Behind a robot's toolbar, two arms carry a cross bar with two reels of drip tape. Datum: the toolbar tube's rear face, at the height of its centre; distances run rearward.

- Toolbar tube: 50 mm square steel. An 8 mm end plate reaches 60 mm behind the datum; its inner face is the arm's outer limit.
- Row equipment leaves 53 mm of width inside that plate.
- The cross bar, 40 mm square, rests on the arm 240 mm back, with its underside 60 mm above the datum.
- An M12 cap screw, head 18 mm, is put up into the cross bar from below, on the arm's centre line, and needs a path through the arm.
- Load: 690 N down at the cross bar, with shock.
- Outdoors, dusty. The rear end must be closed against dirt.
- 80 arms a year.

The arm is a cantilever, so I stand a 60 × 40 × 3 mm S235 tube on its narrow side. Its 60 mm height brings the cross bar to the right level without packing, and 40 mm of width leaves 13 mm to the row equipment.

Bending at the toolbar is 690 N × 0.24 m = 166 N m. Over about 8,500 mm³ that is 20 MPa. Only the lower 25 mm of the tube's end meets the toolbar, so the arm is also welded along the end plate.

A 20 mm hole goes through both the upper and lower walls, 240 mm from the front end. It passes the 18 mm screw head and its key, and lies where the bending is almost nil. The tube is sawn to 435 mm; it runs on behind the cross bar and ends in a stock 60 × 40 plug.

The model, in FreeCAD:

```python
"""Side bar, one of the two arms. The origin is the middle of its rear end; z runs forward to the toolbar, y is up.
The brief's datum lies at z = 435, y = -30. BAR_X, SIDE_BAR_X and REEL_X are places along the robot, counted forward."""

import FreeCAD as App
import Part
from FreeCAD import Vector

ACCESS = {8: 15, 10: 18, 12: 20}  # holes that pass a cap screw's head, so that it clamps one wall of a tube only
BAR = (50, 50, 3)
BAR_X = 470
SIDE_BAR = (40, 60, 3)
SIDE_BAR_X = 10
SIDE_BAR_L = BAR_X - BAR[0] / 2 - SIDE_BAR_X
REEL_X = 205


def rounded_bar(w, h, r, length):
    bar = Part.makeBox(w, h, length, Vector(-w / 2, -h / 2, 0))
    corners = [e for e in bar.Edges if e.BoundBox.ZLength > length / 2]
    return bar.makeFillet(r, corners)


def box_section(w, h, wall, length):
    outer = rounded_bar(w, h, 2 * wall, length)
    inner = rounded_bar(w - 2 * wall, h - 2 * wall, wall, length)
    return outer.cut(inner)


def holes(points, d, y=(-200, 200)):
    """Cylinders along y, between two heights; points are z, x."""
    return [Part.makeCylinder(d / 2, y[1] - y[0], Vector(px, y[0], pz), Vector(0, 1, 0)) for pz, px in points]


p = box_section(*SIDE_BAR, SIDE_BAR_L)
p = p.cut(holes([(REEL_X - SIDE_BAR_X, 0)], ACCESS[12]))

result = p
Part.show(result)
```
